A wall-hung motor drive of up to 8.5 kg hangs by this part on four M5 screws at 160 x 296 mm; the part also carries the heat sink and closes the cooling duct at the back and sides. With x and h measured from the middle and d out from the wall, in mm, the sink is 164 wide, lies from h -105 to 45 and d 2.5 to 88, and has M4 threads in its sides at h -85 and 25, d 81.5; fans blow up into it from h -115.5, and a plastic housing leaves 172 between its side walls, but only 167.4 at the deck between the baffles that it has at h -105 and 45 against air outside this part, has a deck at d 88, and is cut away at the corners round the wall screws. A wire may add a 100 N downward pull, the room is 200 x 370, cabinet air is at -10 to 50 °C, and 20,000 are needed a year.

The brief asks for a hanger that also guides air, so one sheet does both: 1.5 mm galvanised steel, stamped and bent, with tooling that 20,000 a year pays for.

Four lugs reach into the housing's cut-away corners, where a screwdriver gets at the wall screws. The upper two have keyholes, 14 for the head and 6 for the shank; the lower two have 6 wide slots, open at the bottom. If one screw carried everything, the sheet would bear (8.5 x 9.81 + 100) / (5 x 1.5) = 24 MPa.

Two side walls stand 164 apart and rise to d 87, just short of the deck. They hold the sink through 4.5 holes. They begin at h -124.5, below the fans' outlets, and the housing's baffles all but close the gaps outside them, so that little air can pass the fins by. The walls are 167 across outside, which leaves the baffles 0.2 a side at the deck. Above h 48, past the fins, they slope down to d 25. Gaps 3 high part their bends from the lugs, which therefore stay flat.

The model, in CadQuery:

```python
"""Back plate."""

import cadquery as cq

HALF_W = 90
HALF_H = 155
STEP_D = 88
SNUG = 0.05
CORNER_R = 2
FAR = 200
M4_HOLE = 4.5
SHEET, BEND_R = 1.5, 1.5
HOLE_X, HOLE_H, WALL_SLOT, KEYHOLE, KEYHOLE_H = 80, 148, 6, 14, 139
LUG_X = 69
LUG_H = 127.5
CUTOUT_W = 72
CUTOUT_H = 146
PLATE_H, RELIEF, NOTCH_R = 152, 3, 0.8
FLANGE_D, FLANGE_KNEE, FLANGE_END_D = 87, 48, 25  # side walls of the fins' duct, which slope down above the sink
SINK_X = 82
SINK_H = -30
SINK_BASE = 13
SINK_SCREW_H, SINK_SCREW_D = (SINK_H - 55, SINK_H + 55), STEP_D - SINK_BASE / 2


def channel(width, r):
    """A block as long as the flanges, with its two lower long edges rounded."""
    return (
        cq.Workplane("XY")
        .box(width, 2 * flange_h, FLANGE_D, centered=(True, True, False))
        .edges("|Y and <Z")
        .fillet(r)
    )


web, flange_h = SINK_X - BEND_R, LUG_H - RELIEF
quarter = [(web, flange_h), (web - SHEET, flange_h), (web - SHEET, LUG_H), (HALF_W, LUG_H), (HALF_W, HALF_H), (LUG_X, HALF_H), (LUG_X, PLATE_H)]
half = quarter + [(-x, h) for x, h in reversed(quarter)]
plate = (
    cq.Workplane("XY")
    .polyline(half + [(-x, -h) for x, h in half])
    .close()
    .extrude(SHEET)
)

# M5 wall screws at 160 x 296
plate = (
    plate.pushPoints([(x, KEYHOLE_H) for x in (-HOLE_X, HOLE_X)])
    .circle(KEYHOLE / 2)
    .cutThruAll()
    .pushPoints([(x, (KEYHOLE_H + HOLE_H) / 2) for x in (-HOLE_X, HOLE_X)])
    .slot2D(HOLE_H - KEYHOLE_H + WALL_SLOT, WALL_SLOT, 90)
    .cutThruAll()
    .pushPoints([(x, -HALF_H) for x in (-HOLE_X, HOLE_X)])
    .slot2D(2 * (HALF_H - HOLE_H) + WALL_SLOT, WALL_SLOT, 90)
    .cutThruAll()
)
plate = (
    plate.edges("|Z")
    .filter(lambda e: abs(e.Center().x) > HALF_W - SNUG or abs(e.Center().y) > HALF_H - SNUG)
    .fillet(CORNER_R)
)
plate = (
    plate.edges("|Z")
    .filter(lambda e: abs(abs(e.Center().x) - web + SHEET) < SNUG or abs(abs(e.Center().y) - PLATE_H) < SNUG)
    .fillet(NOTCH_R)
)

cutout = (
    cq.Workplane("XY")
    .box(CUTOUT_W, FAR - CUTOUT_H, SHEET, centered=(True, False, False))
    .edges("|Z")
    .fillet(CORNER_R)
    .translate((0, CUTOUT_H, 0))
)
plate = plate.cut(cutout)

# side flanges
flanges = channel(2 * (SINK_X + SHEET), BEND_R + SHEET).cut(
    channel(2 * SINK_X, BEND_R).translate((0, 0, SHEET))
)
slope = (
    cq.Workplane("YZ")
    .polyline([(FLANGE_KNEE, FLANGE_D), (flange_h, FLANGE_END_D), (flange_h, FLANGE_D)])
    .close()
    .extrude(FAR, both=True)
)
sink_screws = (
    cq.Workplane("YZ")
    .pushPoints([(h, SINK_SCREW_D) for h in SINK_SCREW_H])
    .circle(M4_HOLE / 2)
    .extrude(HALF_W, both=True)
)

result = plate.union(flanges).cut(slope).cut(sink_screws)
```
